Out at the end of a drone's arm, a propeller motor must stand above its speed controller, and one cover does both jobs: it carries the motor and keeps spray off the electronics. Zero is the motor's axis at the level of the floor plate, x outward. The floor is 128 x 60 mm, from x = -86 to 42, with M3 screws coming up at x = -40 and 32, y = ±26. The controller, 76 x 42 x 13 mm, lies from x = -68 to 8; two capacitors 26 mm tall stand at x = -73. The motor has four M4 threads on a 50 mm circle, a 28 mm pilot and a bell 102 mm across. It pulls up with 270 N and twists with 11 N m. Its phase leads come down at x = 27. 3,600 a year.

The motor wants to sit low, but the capacitors are tall. They stand outside the bell's 51 mm radius, so the roof is stepped: a motor bed 20 mm above the floor, and a hump 32 mm high at the inner end.

Aluminium carries the thrust and conducts heat. Milling this shell from solid would waste most of the block, and 3,600 a year pay for a die. It is cast open side down with 2 mm walls and 2° of draft.

A 2 mm roof alone would flex under the motor screws. Ribs thicken it to 4 mm there and run out to the side walls. Four posts in those walls are tapped M3, 8 mm deep, for the floor's screws. Over the controller 5 mm stay free beside the ribs, so a 6 mm foam pad presses it onto the floor there. Under the two inner ribs only 3 mm are left, so the motor's screws must have button heads: these are 2.2 mm high and clear the controller by 0.8 mm, while a 4 mm cap head would strike it. The casting is painted against the chemicals.

The model, in build123d:

```python
"""Controller housing. z counts from the axis of the arm's tube, 24.02 mm below the floor plate's top face."""

from math import cos, radians, sin, tan
from build123d import *

THIN = 1.52
CLEAR = {3: 3.4, 4: 4.5, 5: 5.5, 6: 6.2, 8: 8.2}  # holes for screws
PITCH = {3: 0.5, 4: 0.7, 5: 0.8, 6: 1, 8: 1.25, 12: 1.75}
M3_DEPTH = 8  # of blind threads
CLAMP_FLANGE_Z = (19, 22.5)
POD_X, POD_W, POD_TOP, POD_WALL, POD_R = (-86, 42), 60, 44, 2, 5
POD_FLOOR, BED_T = CLAMP_FLANGE_Z[1] + THIN, 4
HUMP_L, HUMP_TOP = 22, 56
POD_SCREWS = [(x, y) for x in (-40, 32) for y in (-26, 26)]
PHASE_X, PHASE_PITCH = 27, 6
MOTOR_PILOT_D = 28
MOTOR_SCREWS = [(25 * cos(radians(a)), 25 * sin(radians(a))) for a in (45, 135, 225, 315)]
CUT = Mode.SUBTRACT
UP = (Align.CENTER, Align.CENTER, Align.MIN)


def rod(d, start, end, mode=Mode.ADD, draft=0):
    """A cylinder from start to end, which narrows on the way if it has draft."""
    way = Vector(end) - Vector(start)
    with Locations(Plane(start, z_dir=way).location):
        if draft:
            Cone(d / 2, d / 2 - way.length * tan(radians(draft)), way.length, align=UP, mode=mode)
        else:
            Cylinder(d / 2, way.length, align=UP, mode=mode)


def posts(d, z0, z1, places=((0, 0),), mode=Mode.ADD, draft=0):
    """Upright cylinders."""
    for x, y in places:
        rod(d, (x, y, z0), (x, y, z1), mode, draft)


def bores(d, z0, z1, places=((0, 0),), draft=0):
    posts(d, z0, z1, places, CUT, draft)


def tapped(size, start, way, depth):
    """A blind tapped hole, with the tap drill's room beyond the thread."""
    start, way = Vector(start), Vector(way)
    rod(size, start, start + way * depth, CUT)
    rod(size - PITCH[size], start, start + way * (depth + 2 * PITCH[size]), CUT)


def housing_form(inset=0):
    (back, front), hump = POD_X, POD_X[0] + HUMP_L - inset
    with BuildPart() as form:
        with BuildSketch(Plane.XY.offset(POD_FLOOR)):
            with Locations(((back + front) / 2, 0)):
                RectangleRounded(front - back - 2 * inset, POD_W - 2 * inset, POD_R - inset)
        extrude(amount=HUMP_TOP - inset - POD_FLOOR, taper=2)
        with BuildSketch(Plane.XZ) as motor_bed:
            Polygon((hump + 3, POD_TOP - inset), (front, POD_TOP - inset), (front, HUMP_TOP), (hump, HUMP_TOP), align=None)
            fillet(motor_bed.vertices().group_by(Axis.Y)[0].sort_by(Axis.X)[0], 1.5 + inset)
        extrude(amount=POD_W, both=True, mode=CUT)
        fillet(form.faces().sort_by(Axis.Z)[-1].edges(), 3 - inset)
    return form.part


drilled = True

with BuildPart() as housing:
    add(housing_form())
    add(housing_form(POD_WALL), mode=CUT)
    with BuildPart():
        posts(6.5, POD_FLOOR, POD_TOP, POD_SCREWS, draft=-1.5)
        with BuildSketch(Plane.XY.offset(POD_TOP)):  # ribs lead each motor screw's load into the side wall
            for x, y in MOTOR_SCREWS:
                SlotCenterPoint((x, 2 * y), (x, y), 12)
        extrude(amount=-BED_T, taper=3)
        add(housing_form(POD_WALL / 2), mode=Mode.INTERSECT)
    bores(MOTOR_PILOT_D + 0.3, POD_TOP, POD_TOP - POD_WALL, draft=2)
    bores(CLEAR[4] + 0.3, POD_TOP, POD_TOP - BED_T, MOTOR_SCREWS, draft=2)
    with BuildSketch(Plane.XY.offset(POD_TOP)):
        with Locations((PHASE_X - 1, 0)):
            RectangleRounded(13, 3 * PHASE_PITCH + 4, 3)
    extrude(amount=-POD_WALL, taper=2, mode=CUT)
    if drilled:
        for x, y in POD_SCREWS:
            tapped(3, (x, y, POD_FLOOR), (0, 0, 1), M3_DEPTH)

result = housing.part
```
